The container's end wall has a sliding door. This guide holds the door's plain edge; the edge with the lock has a guide of its own.

Widths run from the wall's centreline, heights from the underside of the container's rails, and depth outward from the wall. The wall is flat out to 146 mm. The door is a 2 mm aluminium sheet, 0.5 mm off the wall, with its edge at 127 mm; a stiffening rib on its face ends at 97 mm. The guide stands between 52 and 786 mm, the shut door between 55 and 786 mm. M4 threads wait behind the wall 137.5 mm out, at 72 mm and every 138 mm above it, six in all.

Fruit presses the door outward with about 70 N on each guide. It must run dry, wet or dirty, pulled by one hand. Each container has two such doorways: 200 guides a year.

Aluminium on a metal guide would gall and rattle, and nobody greases a fruit door. Acetal slides dry and hardly takes up water. The section is constant, so the guide is sawn from rebated strip and drilled in a jig; 200 a year wouldn't repay a mould 734 mm long.

The strip is 39 mm wide and 16 mm thick. From 128 to 146 mm it lies on the wall and takes the screws. From 107 to 128 mm it is cut back 3 mm, which gives the 2 mm door 1 mm of play in depth and 1 mm at its edge. The lip covers the door by 20 mm, so a skewed door can't jump out, and stays 10 mm clear of the rib. It is 13 mm thick, ample for 70 N.

Six countersunk holes keep the screw heads flush, where sleeves and leaves would catch.

CAD program (CadQuery, mm):

```python
"""Door guide."""

import cadquery as cq

T = 3
THIN = 2
BOX_H = 786
BOX_RAIL = 50
NOSE_HALF = 146
DOOR_HALF = 127
DOOR_GUIDE_IN = 107
DOOR_GUIDE_T = 16
DOOR_SCREWS = [72 + 138 * k for k in range(6)]
DOOR_SCREW_X = 137.5


def door_guide_section(side):
    """A plastic strip with a rebate for the door; y from the end wall."""
    return [(side * x, y) for x, y in [(DOOR_HALF + 1, 0), (NOSE_HALF, 0), (NOSE_HALF, DOOR_GUIDE_T), (DOOR_GUIDE_IN, DOOR_GUIDE_T), (DOOR_GUIDE_IN, T), (DOOR_HALF + 1, T)]]


side = 1

guide = (
    cq.Workplane("XY", origin=(0, 0, BOX_RAIL + THIN))
    .polyline(door_guide_section(side))
    .close()
    .extrude(BOX_H - BOX_RAIL - THIN)
    .copyWorkplane(cq.Workplane("ZX", origin=(0, DOOR_GUIDE_T, 0)))
    .pushPoints([(z, side * DOOR_SCREW_X) for z in DOOR_SCREWS])
    .cskHole(2 * 2.25, 2 * 4.5, 90)
)

result = guide
```
